- Holds a position switch's cable on an air cylinder, so that a tug doesn't reach the switch.
- It rides on a fin along the cylinder's top: 2 mm thick, 5 high, with 0.8 mm radii at its root. Datum: the fin's middle and the cylinder's top.
- The cable is 3 mm across and leaves the switch parallel to the fin, 8.3 mm to one side and 6 mm up.
- It must clamp anywhere on the 70 mm of fin behind the switch, and be set from the side away from the cable.
- The cable goes in and out by hand, without unplugging.
- Washed daily, knocked in transport.
- 500 a year here; the same piece is to serve the other cylinder sizes.

Fin slot and cable channel both run lengthwise, so the clip is a 20 mm slice of one extrusion. The die pays because all cylinder sizes share it. Only one hole is then drilled and tapped, and anodising finishes it. Straight from the saw the ends are sharp, and a tug would drag the cable over the channel's edge. So the edges of both ends are broken by 0.3 mm before anodising.

The slot is 2.4 mm wide over the 2 mm fin. An M3 set screw through the far wall presses on the fin and takes up the play. The slot's mouth is eased for the fin's root radii, and the underside clears the cylinder by 0.1 mm.

The channel lies exactly on the cable's line, so the cable isn't bent. At 2.8 mm it squeezes the 3 mm cable lightly. A 2.5 mm throat lets the cable snap in, and flares outward to guide it. It opens up and away from the fin, where fingers can reach.

The top slopes to both sides from a ridge, so water runs off.

The model, in OpenSCAD:

```openscad
// Cable clip.

$fn = 96;

EDGE = 0.3;  // broken edge of the sawn ends
RAIL_T = 2;
RAIL_H = 5;
RAIL_ROOT_R = 0.8;
CLIP_L = 20;
CLIP_NEAR = -11.3;
CLIP_RIDGE = 2.5;
CLIP_LOW = 6.5;
CLIP_EAVE = 7.8;
CLIP_HIGH = 9.8;
CLIP_FAR = 5.5;
CLIP_FAR_H = 5.5;
CLIP_PLAY = 0.4;
CLIP_M = 3;
CLIP_SCREW_Z = 3;
RIDER_GAP = 0.1;  // of the clip over the barrel
CABLE_D = 3;
CABLE_Y = -8.3;
CABLE_Z = 6;
// the cable snaps through the throat and is gripped in the channel
CHANNEL_D = 2.8;
THROAT_W = 2.5;
THROAT_L = 0.9;
THROAT_TILT = 35;
THROAT_FLARE = 20;
eps = 0.01;

near = -RAIL_T / 2;
far = RAIL_T / 2 + CLIP_PLAY;
throat = THROAT_W / 2;
flare = THROAT_W / 2 + CABLE_D * tan(THROAT_FLARE);

// Bar of a convex profile, with its ends chamfered
module bar() {
    hull() {
        linear_extrude(CLIP_L - 2 * EDGE, center = true) children();
        linear_extrude(CLIP_L, center = true) offset(delta = -EDGE) children();
    }
}

// Cutter of a convex profile, widening at both ends to chamfer the edges it leaves
module groove() {
    linear_extrude(CLIP_L + 2 * eps, center = true) children();
    for (side = [0, 1])
        mirror([0, 0, side])
            hull()
                for (d = [-eps, EDGE + eps])
                    translate([0, 0, CLIP_L / 2 - EDGE + d])
                        linear_extrude(eps) offset(delta = d) children();
}

module body() {
    // ledge under the cable
    bar() polygon([[CLIP_NEAR, RIDER_GAP], [0, RIDER_GAP], [0, CLIP_LOW], [CLIP_NEAR, CLIP_LOW]]);
    // roofed block over the rail
    bar() polygon([[CABLE_Y, RIDER_GAP], [CLIP_FAR, RIDER_GAP], [CLIP_FAR, CLIP_FAR_H],
                   [CLIP_RIDGE, CLIP_HIGH], [CABLE_Y, CLIP_EAVE]]);
}

module rail_slot() {
    groove() translate([near, RIDER_GAP]) square([far - near, RAIL_H - RIDER_GAP]);
    // clearance for the root of the rail
    groove() polygon([[near - RAIL_ROOT_R - eps, RIDER_GAP - eps], [far + RAIL_ROOT_R + eps, RIDER_GAP - eps],
                      [far, RIDER_GAP + RAIL_ROOT_R], [near, RIDER_GAP + RAIL_ROOT_R]]);
}

module cable_channel() {
    translate([CABLE_Y, CABLE_Z, 0]) rotate([0, 0, THROAT_TILT]) {
        groove() circle(d = CHANNEL_D);
        groove() translate([-throat, 0]) square([THROAT_W, THROAT_L + eps]);
        groove() polygon([[throat, THROAT_L], [flare, THROAT_L + CABLE_D],
                          [-flare, THROAT_L + CABLE_D], [-throat, THROAT_L]]);
    }
}

// A snap-in channel for the switch's cable beside a slot for the rail; z = 0 is the barrel's top.
difference() {
    rotate([90, 0, 90])
        difference() {
            body();
            rail_slot();
            cable_channel();
        }
    // clamping screw, into the slot
    translate([0, 0, CLIP_SCREW_Z])
        rotate([-90, 0, 0])
            cylinder(d = CLIP_M, h = CLIP_FAR + eps);
}
```
